This housing holds four photodiodes, each 5 x 3.2 x 1 mm, so that a spacecraft can tell from their four currents where the Sun stands. All four should stay lit while the Sun is within 60 degrees of the housing's axis.

It sits on a flat seat. From the seat's centre, four M2 screws stand at x, y = ±9.6; their pan heads are 4 mm across. One housing goes on the front of the craft and one on the rear, in the same form. Between them, the two places leave 25.8 mm square and 9.4 mm of height.

There is no load beyond 15 g at launch. Stray reflections from the housing would falsify the reading. Four are needed a year.

Four diodes on one low pyramid need no alignment after assembly, because the milled faces fix their angles. Each face slopes 25 degrees, so a diode loses the Sun only when it stands more than 65 degrees off axis on the far side.

I mill it from 6061, tumble it and paint it black against reflections. The base is 24.5 mm square and 3 mm thick; the whole is 8.5 mm high. The pyramid rises from an octagon 22 mm across flats. Its diagonal flats pass the screw heads with 0.6 mm to spare, where a square of that width would cover them.

Each diode lies in a 6.2 x 4 mm seat, 0.8 mm deep. That leaves a gap round it for adhesive, and the diode stands 0.2 mm proud, so the rim casts no shadow on it. The flat top has a shallow 3.5 mm recess.

The craft's seat is closed under the housing, so blind diode seats would leave the wires no way out. From each seat a 2.2 mm hole, made with the screw holes' drill, runs straight down to the underside, 6 mm from the axis. Two crossed grooves in the underside, 2 mm wide and 1.5 mm deep, join these holes, and one of them runs out at an edge. It takes all eight wires, of 0.4 mm each, in two layers. The screws stand in a square, so the housing can be turned until that edge faces the craft's lead.

CAD program (CadQuery, mm):

```python
"""Sun sensor. A low pyramid with a photodiode in each face."""

import math

import cadquery as cq

CLEARANCE = {1.6: 1.8, 2: 2.2, 2.5: 2.9, 3: 3.4}
SUN_W, SUN_BASE, SUN_H, SUN_TOP, SUN_BOSS, SUN_SLOPE, SUN_SCREW = 24.5, 3, 8.5, 5, 22, 25, 9.6
SUN_RECESS = (3.5, 0.6)
DIODE, DIODE_R, DIODE_SINK = (5, 3.2, 1), 6.8, 0.8
WIRE_R, WIRE_GROOVE = 6, (2, 1.5)  # the wire holes' distance from the axis; the grooves' width and depth


def facet_cutter():
    """The space above the +y facet, together with its diode's seat."""
    slope = math.radians(SUN_SLOPE)
    along = DIODE_R - SUN_TOP / 2
    facet = cq.Plane(
        origin=(0, SUN_TOP / 2 + along * math.cos(slope), SUN_H - along * math.sin(slope)),
        xDir=(1, 0, 0),
        normal=(0, math.sin(slope), math.cos(slope)),
    )
    outline = cq.Sketch().rect(DIODE[0] + 1.2, DIODE[1] + 0.8).vertices().fillet(1.1)
    seat = cq.Workplane(facet).placeSketch(outline).extrude(-DIODE_SINK)
    return cq.Workplane(facet).box(30, 14, 8, centered=(True, True, False)).union(seat)


sensor = (
    cq.Workplane("XY")
    .box(SUN_W, SUN_W, SUN_BASE, centered=(True, True, False))
    .edges("|Z")
    .fillet(2.5)
)
boss = (
    cq.Workplane("XY", origin=(0, 0, SUN_BASE))
    .polygon(8, SUN_BOSS / math.cos(math.pi / 8))
    .extrude(SUN_H - SUN_BASE)
    .rotate((0, 0, 0), (0, 0, 1), 22.5)
)
sensor = sensor.union(boss)

cutter = facet_cutter()
for k in range(4):
    sensor = sensor.cut(cutter.rotate((0, 0, 0), (0, 0, 1), 90 * k))

# The diodes' wires: a hole from each seat, and crossed grooves underneath, one of them open toward +y
sensor = (
    sensor.faces(">Z")
    .workplane(origin=(0, 0, 0))
    .hole(*SUN_RECESS)
    .rarray(2 * SUN_SCREW, 2 * SUN_SCREW, 2, 2)
    .hole(CLEARANCE[2])
    .polarArray(WIRE_R, 0, 360, 4)
    .hole(CLEARANCE[2])
)
cross_groove = cq.Workplane("XY").box(2 * WIRE_R, *WIRE_GROOVE, centered=(True, True, False))
open_groove = (
    cq.Workplane("XY", origin=(0, -WIRE_R, 0))
    .box(WIRE_GROOVE[0], SUN_W + WIRE_R, WIRE_GROOVE[1], centered=(True, False, False))
)
sensor = sensor.cut(cross_groove).cut(open_groove)

result = sensor
```
